Warm air leaves the robot through five slots, 14 × 50, in the left shoulder of its sheet cover, and rain or a 12.5 l/min test jet comes in by them. Catch the water and let the air out. Measure down from the roof's underside and inboard from the side's inner face. At the middle of the row of slots the roof is flat to 43 inboard; from there the shoulder falls outward at 48° and meets the side 48 down. Toward the rear the shoulder's upper edge runs 3.4 further inboard, and its lower edge 3.8 further down, in every 100. Slots are 35 apart. The side has five drain slots below them, 22 × 5, also 35 apart, lower edges 75 down. Keep at least 2,000 mm² open for air. A water-repellent mesh, 167 × 36, is stuck on the inboard face, centred 19 down. There is room to 120 inboard, 84 down, and 90 to the rear of the row's middle. The piece is bonded to the cover. 100 a year, outdoors.

Air must turn corners that a jet can't follow, so this is a box with two chambers. Those walls and windows suit a print in ASA, which stands sunlight; paint seals the layers.

It is 169 mm long, 84 deep and reaches 78 down, with its top shaped to the cover's inside. Water falls into the outer chamber. The floor slopes 2 mm toward the side and ends level with the drain slots; the gutter's own openings are 1 mm larger each way at the sides, so the cover's slots set the flow.

The inboard wall is a weir. Its ten airways start 43 mm above the drains, and with water up to there, 40.5 mm over the drains' middle, the five slots pass 0.6·533 mm²·√(2·9.81·0.0405) = 17 l/min. Between the chambers stands a baffle with its ten airways at the floor, so air goes high, then low, then out. The baffle is the tighter, with 2,400 mm².

All airways have gabled tops, so it prints on its floor without supports there.

The part in CadQuery (millimetres):

```python
"""Left gutter. Rain from the vents falls into its outer room and runs out of the weeps. The air leaves the body high over the weir and passes low
through the baffle, so no jet has a straight way to the mesh.
Here z is up, x outward and y to the rear: the roof's underside lies at z = 724, the side's inner face at x = 296 and the row's middle at y = 315."""

import math
import cadquery as cq

COVER_T, COVER_X, COVER_Z, COVER_Y = 2, 298, 726, (-226, 418)
COVER_TOP_X = (272, 250)
BEVEL = 48
VENTS = 5
VENT_Y = 245
VENT_PITCH = 35
GUTTER_L, GUTTER_X, GUTTER_Z, GUTTER_T, GUTTER_FALL = 169, 212, 646, 2, 2  # a gutter is bonded in under each row of vents
BAFFLE_X, WEIR_Z, AIRWAYS, AIRWAY_PITCH, AIRWAY_W, AIRWAY_H = 243, 692, 10, 16, 13, (22, 26)
WEEP_Z, WEEP_L, WEEP_H = 649, 22, 5  # 530 mm2 a side: 43 under the weir they pass 17 l/min, and an IPX5 jet brings 12.5
VENT_MIDDLE = VENT_Y + (VENTS - 1) * VENT_PITCH / 2


def bevel_plane():
    """The cover's bevel: x runs to the rear along its upper edge, z outward."""
    a, b = (cq.Vector(x, y, COVER_Z) for x, y in zip(COVER_TOP_X, COVER_Y))
    return cq.Plane(origin=a, xDir=b - a, normal=(b - a).cross(cq.Vector(-1, 0, math.tan(math.radians(BEVEL)))))


def weeps(depth, spare=0):
    """The slots in the cover's side by which a gutter drains."""
    return (
        cq.Workplane("YZ", origin=(COVER_X, VENT_MIDDLE, WEEP_Z + (WEEP_H + spare) / 2))
        .rarray(VENT_PITCH, 1, VENTS, 1)
        .rect(WEEP_L + 2 * spare, WEEP_H + spare)
        .extrude(-depth)
        .edges("|X")
        .fillet(2)
    )


def airway(height):
    w = AIRWAY_W / 2
    points = [(w, 0), (w, height - w), (0, height), (-w, height - w), (-w, 0)]  # gabled, to print without support
    return cq.Workplane("XY").polyline(points).close().extrude(GUTTER_T).val()


def floor(x):
    return (x, WEEP_Z + GUTTER_FALL * (outer - t - x) / (outer - 2 * t - GUTTER_X))


t, outer, top = GUTTER_T, COVER_X - COVER_T, COVER_Z - COVER_T
end = cq.Plane.named("XZ", origin=(0, VENT_MIDDLE, 0))
wet = [floor(BAFFLE_X + t), floor(outer - t), (outer - t, WEEP_Z + 18), (COVER_X, WEEP_Z + 18), (COVER_X, COVER_Z), (BAFFLE_X + t, COVER_Z)]
dry = [floor(GUTTER_X + t), floor(BAFFLE_X), (BAFFLE_X, COVER_Z), (GUTTER_X + t, COVER_Z)]

gutter = (
    cq.Workplane(end)
    .polyline([(GUTTER_X, GUTTER_Z), (outer, GUTTER_Z), (outer, top), (GUTTER_X, top)])
    .close()
    .extrude(GUTTER_L / 2, both=True)
    .cut(cq.Workplane(bevel_plane()).workplane(offset=-COVER_T).rect(2000, 400).extrude(100))
    .edges("not (|Y or #Y)")
    .fillet(COVER_T)
)
for section in (wet, dry):
    gutter = gutter.cut(cq.Workplane(end).polyline(section).close().extrude(GUTTER_L / 2 - 3, both=True))
for (x, z), height in zip((floor(BAFFLE_X), (GUTTER_X, WEIR_Z)), AIRWAY_H):
    opening = airway(height)
    gutter = gutter.cut(
        cq.Workplane("YZ", origin=(x, VENT_MIDDLE, z))
        .rarray(AIRWAY_PITCH, 1, AIRWAYS, 1)
        .eachpoint(lambda loc: opening.moved(loc), True)
    )
gutter = gutter.cut(weeps(COVER_X - outer + t, 1))

result = gutter
```
